Coolant from a surface grinder comes back into a long, flat tank at 100 l/min, and its fine swarf should settle before the pump draws it in again. Design the partition that makes the coolant take the long way.

Lengths are from the middle of the front wall's sheet, widths from the inner face of its straight back, heights from its floor. The return pipe, 89 mm across, comes through the back at a length of 1,180 mm and a height of 121 mm. The pump hangs at a length of 1,720 mm and a width of 135 mm, and is 128 mm across. At 900 mm a lift-out screen must stand between the back and the partition, whose faces have to be 128 mm apart there. The opposite wall is 198 mm from the back at the front end and 408 mm at the rear, 1,880 mm on.

The coolant is about 195 mm deep, and the tank's rim is at 222 mm. If the screen clogs, the tank must not overflow. At worst coolant stands on one side only. Six a year.

The partition is an L of 4 mm S235, laser-cut and folded once, so that the corner needs no seam. It is welded to floor and back.

The short leg leaves the back at 1,500 mm, between return pipe and pump, and bars the direct way. The long leg runs forward from it, parallel to the back, to 520 mm. The coolant has to flow 660 mm forward through the screen, round the free end, and 1,200 mm back to the pump. The long leg's inner face is 128 mm from the back, as the screen needs.

It is 201 mm high. That is just above the coolant, so none takes the short way in normal running. It is also 21 mm below the rim, so if the screen clogs, the coolant spills over the partition and stays in the tank.

With 201 mm of coolant on one side only, the sheet bends at its foot with 9.81e-6 × 201³ / 4² = 5 MPa.

CAD program (OpenSCAD, mm):

```openscad
// Tank baffle. Sends the returning coolant the length of the tank and back, so that the swarf settles.
// z = 0 is the underside of the tank's floor, 4 mm below the face from which the brief gives heights; y is the length, and widths run from the back toward -x.

$fn = 96;

TANK_SHEET = 4;
// from the tank's front corner
BAFFLE_X = -130;
BAFFLE_YS = [520, 1500];
BAFFLE_TOP = 205;

front = BAFFLE_YS[0];
rear = BAFFLE_YS[1];

function arc(centre, r, start, end) =
    let (steps = $fn / 4)
    [for (i = [0 : steps]) let (a = start + (end - start) * i / steps) centre + r * [cos(a), sin(a)]];

// The section of a sheet whose middle runs along the rear and the side, bent to an inside radius.
module folded(thick, radius) {
    bend = [BAFFLE_X + thick / 2 + radius, rear - thick / 2 - radius];
    polygon(concat(
        [[0, rear + thick / 2]],
        arc(bend, radius + thick, 90, 180),
        [[BAFFLE_X - thick / 2, front], [BAFFLE_X + thick / 2, front]],
        arc(bend, radius, 180, 90),
        [[0, rear - thick / 2]]
    ));
}

translate([0, 0, TANK_SHEET])
    linear_extrude(BAFFLE_TOP - TANK_SHEET)
        folded(TANK_SHEET, TANK_SHEET);
```
